The robot's connector box is screwed to a machined upright face on the cast base, and all cables pass from one to the other. The joint must keep out hose water and dust.

Heights are from the floor, sideways distances from the face's middle. The cable window in the base is 200 mm wide and 130 mm high, centred at height 135, with 25 mm corners. Four M8 screws sit at ±140 mm, at heights 60 and 210. A washer round each, 16 mm across and 1.6 mm thick, fixes the gap between the two faces. The box's wall is 4 mm steel sheet.

An earth screw reaches bare metal on the base through a 24 mm hole in the box, 122 mm to one side at height 135. Its surroundings must stay dry too. The flat faces overlap over 328 mm of width, from height 12 to 235. No oil; 0 to 45 °C; 30 a year.

Two openings need sealing here, the cable window and the earth screw's hole, and one sheet can surround both.

I make it 314 × 190 mm, from height 40 to 230, which stays on the flat faces. Above and below the window the band is 30 mm wide. The earth hole is 24 mm, like the one in the box. It has 10 mm of rubber toward the window and 23 mm toward the outer edge. The wider side is the one that faces the weather.

The washers fix the gap at 1.6 mm at the screws, so the 3 mm sheet is squeezed by almost half there. Their holes are 18 mm, which leaves 1 mm round each washer and at least 8 mm of rubber outside.

Midway between the screws, 2 mm sheet of solid rubber could leak. Squeezed by a fifth, it presses with 0.4 MPa or more, or 12 N on each mm of the 30 mm band. Over the 280 mm between screws, that would bow a 120 mm wide strip of the box's wall by 1.4 mm, even with its ends held fast, and the whole squeeze is only 0.4 mm.

So the sheet is soft closed-cell EPDM sponge, 3 mm thick. It should need no more than 0.035 MPa for a quarter of squeeze, and 0.1 MPa for a half. At the washers it is squeezed by almost half and presses with up to 0.09 MPa, which falls to 0.03 MPa midway. That bows the same strip by about 0.75 mm, even with its ends free to tilt. Of the 1.4 mm of squeeze at the washers, 0.65 mm is then left midway, over a fifth of the sheet.

EPDM stands water and weather, and there is no oil to attack it. Laser cutting from sheet needs no tool at this volume.

The model, in FreeCAD:

```python
"""Duct gasket."""

import FreeCAD as App
import Part
from FreeCAD import Vector

WASHER = {8: (8.4, 16)}  # ISO 7089
DUCT_HALF = 175
DUCT_TOP = 245
DUCT_WINDOW = (0, 135, 200, 130)  # y, z, width, height
DUCT_SCREWS = [(y, z) for y in (-140, 140) for z in (60, 210)]
DUCT_GASKET = 3
BASE_EARTH = (122, 135)
EARTH_HOLE = 24


def oblong(x0, x1, y0, y1, r):
    box = Part.makeBox(x1 - x0, y1 - y0, DUCT_GASKET, Vector(x0, y0, 0))
    return box.makeFillet(r, [e for e in box.Edges if e.BoundBox.ZLength > DUCT_GASKET / 2])


def make_duct_gasket():
    """Between box and base. Soft closed-cell sponge, as solid rubber would bow the box's wall between the screws."""
    gasket = oblong(-DUCT_HALF + 18, DUCT_HALF - 18, 40, DUCT_TOP - 15, 10)
    holes = [Part.makeCylinder(WASHER[8][1] / 2 + 1, DUCT_GASKET, Vector(y, z, 0)) for y, z in DUCT_SCREWS]
    y, z, width, height = DUCT_WINDOW
    holes.append(oblong(y - width / 2, y + width / 2, z - height / 2, z + height / 2, 25))
    holes.append(Part.makeCylinder(EARTH_HOLE / 2, DUCT_GASKET, Vector(-BASE_EARTH[0], BASE_EARTH[1], 0)))
    return gasket.cut(holes)


result = make_duct_gasket()
Part.show(result)
```
